An electronics box rides under a sprayer's tank, in mud and wash water. It needs a cover that can be taken off and stays tight.

- The box measures 210 x 340 mm outside and is open at the top, with walls 1.5 mm thick.
- A 3 mm foam gasket lies on the rim and should be squeezed to about 2 mm all the way round.
- Each of the two 210 mm walls has two M4 threads, 11 mm below the rim and 140 mm apart. There are none in the 340 mm walls.
- Plugs stand out from one 340 mm wall; their rings reach up to 20 mm below the rim.
- Cables pass 6 mm outside the 210 mm walls. The box is unplugged and drawn out from between them before it is opened.
- It should make no demand for tooling: we need 300 a year.

With screws on only two sides, the danger is the 340 mm edges: a flat sheet would bow up between them and let go of the foam. So all four sides are folded down, and the folds along the long edges keep the top straight.

The sheet is 1.5 mm DC01, laser-cut and folded on the brake with standard tools. The short sides come down 24 mm over the box, past the screws. They stand 341 mm apart inside, which leaves 0.5 mm at each end for paint and folding errors: the box measures 340 mm before it is painted, so at 340 mm there would be no gap, and the cover would jam or scrape. With that gap, sheet and screw heads they stand out 5.1 mm, inside the 6 mm to the cables. Their 4.5 mm holes lie so that the top settles 2 mm above the rim, which squeezes the foam by a third.

On the long sides the fold stands 8 mm off the wall and is only 14 mm deep. It ends 12 mm below the rim, 8 mm above the plugs' rings; a 24 mm fold would run into them. The corners are relieved by 3 mm, so that neighbouring folds don't collide.

The model, in CadQuery:

```python
"""Box lid, as it lies on the box. z = 0 is the box's underside, so the rim is at z = 150; the 340 mm walls, its front and back, run along y."""

import cadquery as cq

SIDES = (-1, 1)
CLEAR = {3: 3.4, 4: 4.5, 6: 6.6, 8: 9, 10: 11, 12: 13.5, 16: 17.5}  # clearance holes, by thread
BOX_L = 210
BOX_W = 340
BOX_H = 150
BOX_T = 1.5
LID_LIP = 24
LID_SCREW_X, LID_SCREW_Z, GASKET_T = 70, BOX_H - 11, 3
LID_OVER, LID_RIM = 8, 14  # the lid's front and back are folded down too, and keep it flat on the gasket
LID_PLAY = 0.5  # between the box and each short fold, for paint and folding errors


def folded(plane, inside, under, lip, t):
    """The section of a sheet with its underside at under, folded down by lip at both ends; its inside radius is t."""
    return (
        cq.Workplane(plane)
        .moveTo(-inside, under - lip)
        .lineTo(-inside, under - t)
        .tangentArcPoint((t, t))
        .lineTo(inside - t, under)
        .tangentArcPoint((t, -t))
        .lineTo(inside, under - lip)
        .lineTo(inside + t, under - lip)
        .lineTo(inside + t, under - t)
        .tangentArcPoint((-2 * t, 2 * t))
        .lineTo(-inside + t, under + t)
        .tangentArcPoint((-2 * t, -2 * t))
        .lineTo(-inside - t, under - lip)
        .close()
    )


LID_SCREWS = [(way * LID_SCREW_X, LID_SCREW_Z) for way in SIDES]

half, reach, under, relief = BOX_W / 2 + LID_PLAY, BOX_L / 2 + LID_OVER, BOX_H + GASKET_T - 1, 2 * BOX_T
lid = folded("YZ", half, under, LID_LIP, BOX_T).extrude(reach - relief, both=True)
lid = lid.union(folded("XZ", reach, under, LID_RIM, BOX_T).extrude(half - relief, both=True))
screw_holes = cq.Workplane("XZ").pushPoints(LID_SCREWS).circle(CLEAR[4] / 2).extrude(half + 2 * BOX_T, both=True)

result = lid.cut(screw_holes)
```
